Up to 152 N m from a hoist's hand lever passes through this gear, which screws along a 22 mm three-start shaft thread of 12 mm lead, presses a 76 x 42 mm friction disc with 10.3 kN at rated load, and backs off 1 mm to free it. Forward from the disc's face, a 41.6 mm boss reaches in 0.5 mm and a 28 mm nose 7.5 mm, a 34 mm release spring seats at 15.5 mm, a 10 mm thick pawl pushes either way at 20.5 mm, and the lever bears in 76.4 mm bores at 2.1 to 7.5 and 31 to 33.5 mm. From 29 mm a cam on the shaft, with a 40 degree lug of 19 mm radius on a 25 mm hub, must stop the opening, and at 35 mm a handwheel is held by three M6 screws on a 27 mm radius; 6,000 a year, used outdoors.

The lever bears on both sides of the pawl, so the toothed ring sits between two 76 mm journals. Its 16 teeth are 12 mm wide, 1 mm more than the pawl on each side. The gaps have parallel sides and are alike both ways, since the pawl drives up and down.

The friction face has a recess of 43 x 4.5 mm, which lets the gear follow over the boss as the linings wear. A 35 mm bore behind it houses the spring. That leaves 11.3 mm for the thread. Both mouths are chamfered 1.8 mm, past the root, so that no start ends in a feather edge. The 7.7 mm between them carries 10.3 kN at about 57 MPa.

In front, a recess 8.2 mm deep takes the cam. Three screw bosses stand in it, and the lug passes 1 mm inside them. One boss runs further inward and forms the stop.

It is drop forged in 42CrMo4, parted through the middle of the teeth with 5 degrees of draft. Friction face, journals and thread are turned.

CAD program (CadQuery, mm):

```python
"""Change gear. z runs forward along the shaft, with the friction disc's face at z = 53.5."""

import math
import cadquery as cq

LEVER_AT = -41
PLATE = 6
RACE_END = 34
HUB_Z = RACE_END + 0.5
DISC_D = 76
DISC_T = 3
BOSS_D = 42
HUB_FLANGE = 7
HUB_L = 19.5
BRAKE_THREAD, THREAD_CORE, THREAD_PLAY, THREAD_TIP, LEAD, STARTS = 22, 18.8, 0.3, 1.6, 12, 3  # stub trapezoidal thread, 30 degrees
RATCHET_Z = HUB_Z + HUB_FLANGE + DISC_T
GEAR_Z = RATCHET_Z + PLATE + DISC_T
GEAR_FRONT = 88.5
CAM_Z = 82.5
STOP_R = 14
LUG_HALF = 20
GEAR_R, GEAR_ROOT, GEAR_TEETH, GEAR_SLOT, GEAR_TOOTH_W, SCREW_BOSS = 48, 43.5, 16, 11.5, 12, 7
RELEASE = dict(wire=2.5, outer=34, active_coils=2, free_length=36, fitted_length=15)
SCREW_R = 27
LEVER_Z = 87
BACK_Z = 61
MID_Z = (LEVER_Z + BACK_Z) / 2


def polar(r, degrees):
    return r * math.cos(math.radians(degrees)), r * math.sin(math.radians(degrees))


def turned(profile):
    """A round piece from its outside, as (diameter, z) in order."""
    points = [(0, profile[0][1]), *((d / 2, z) for d, z in profile), (0, profile[-1][1])]
    return cq.Workplane("XZ").polyline(points).close().revolve(360, (0, 0, 0), (0, 1, 0))


def brake_grooves(start, end):
    """The grooves of the brake thread between two heights of the shaft, turn by turn."""
    root, depth, pitch = (BRAKE_THREAD + THREAD_PLAY) / 2, 2, LEAD / STARTS
    tip = THREAD_TIP / 2
    flank = tip + depth * math.tan(math.radians(15))
    helix = cq.Wire.makeHelix(LEAD, LEAD, root)
    groove = (
        cq.Workplane("XZ")
        .polyline([(root, tip), (root - depth, flank), (root - depth, -flank), (root, -tip)])
        .close()
        .sweep(cq.Workplane(obj=helix), isFrenet=True)
    )
    return [groove.translate((0, 0, pitch * (k + 0.5))) for k in range(int(start / pitch) - STARTS - 1, int(end / pitch) + 1)]


HUB_END = HUB_Z + HUB_L
NUT_BORE = THREAD_CORE + THREAD_PLAY
SPRING_SEAT, RECESS_Z, RECESS_R = HUB_END + RELEASE["fitted_length"], CAM_Z - 2.2, 33
TEETH_Z = (MID_Z - GEAR_TOOTH_W / 2 - 0.5, MID_Z + GEAR_TOOTH_W / 2 + 0.5)
CHANGE_GEAR = [(DISC_D, GEAR_Z), (DISC_D, TEETH_Z[0]), (DISC_D + 7, TEETH_Z[0]), (DISC_D + 8.3, MID_Z), (DISC_D + 7, TEETH_Z[1]), (DISC_D, TEETH_Z[1]), (DISC_D, GEAR_FRONT)]
GEAR_RECESS = [(BOSS_D + 1, GEAR_Z), (BOSS_D + 1, GEAR_Z + 4.5), (RELEASE["outer"] + 1, GEAR_Z + 4.5), (RELEASE["outer"] + 1, SPRING_SEAT)]
NUT_CHAMFER = 1.8  # 45 degrees, past the thread's root at both mouths, so that no start ends in a feather edge
GEAR_BORE = [(NUT_BORE + 2 * NUT_CHAMFER, SPRING_SEAT), (NUT_BORE, SPRING_SEAT + NUT_CHAMFER), (NUT_BORE, RECESS_Z - NUT_CHAMFER), (NUT_BORE + 2 * (NUT_CHAMFER + 1), RECESS_Z + 1)]
SCREWS = [polar(SCREW_R, a) for a in (0, 120, 240)]


def change_gear_body(profile):
    """Teeth for the change pawl, and the recess for the stop cam: its lug passes inside the screw bosses, and meets the stop on one of them."""
    teeth = (
        cq.Workplane("XY", origin=(0, 0, MID_Z))
        .circle(GEAR_R)
        .extrude(GEAR_TOOTH_W / 2, taper=5)
        .mirror("XY", (0, 0, MID_Z), union=True)
    )
    # each gap is narrowest at the middle of the teeth
    flare = GEAR_TOOTH_W / 2 * math.tan(math.radians(5))
    mouth = cq.Sketch().rect(10 + 2 * flare, GEAR_SLOT + 2 * flare).vertices().fillet(1 + flare)
    gap = (
        cq.Workplane("XY", origin=(GEAR_ROOT + 5, 0, MID_Z - GEAR_TOOTH_W / 2))
        .placeSketch(mouth)
        .extrude(GEAR_TOOTH_W / 2, taper=5)
        .mirror("XY", (0, 0, MID_Z), union=True)
    )
    for k in range(GEAR_TEETH):
        teeth = teeth.cut(gap.rotate((0, 0, 0), (0, 0, 1), LEVER_AT + k * 360 / GEAR_TEETH))

    floor = cq.Workplane("XY", origin=(0, 0, RECESS_Z))
    bosses = (
        floor.polarArray(SCREW_R + 5, 0, 360, len(SCREWS))
        .slot2D(10 + 2 * SCREW_BOSS, 2 * SCREW_BOSS)
        .extrude(12, taper=5)
    )
    (x0, y0), (x1, y1) = polar(STOP_R, LUG_HALF), polar(RECESS_R + 5, LUG_HALF)
    stop = (
        cq.Sketch()
        .polygon([(x0, -y0), (x1, -y1), (x1, y1), (x0, y0), (x0, -y0)])
        .vertices("<X")
        .fillet(1.5)
    )
    recess = (
        floor.circle(RECESS_R)
        .extrude(12, taper=-5)
        .cut(bosses)
        .cut(floor.placeSketch(stop).extrude(12, taper=5))
    )
    return turned(profile).union(teeth).cut(recess)


front = cq.Workplane("XY", origin=(0, 0, GEAR_FRONT))
result = (
    change_gear_body(CHANGE_GEAR)
    .cut(turned(GEAR_RECESS + GEAR_BORE))
    .cut(front.pushPoints(SCREWS).circle(3).extrude(-11))  # M6
    .cut(front.pushPoints(SCREWS).circle(2.5).extrude(-15))
)
for groove in brake_grooves(SPRING_SEAT, RECESS_Z):
    result = result.cut(groove)
```
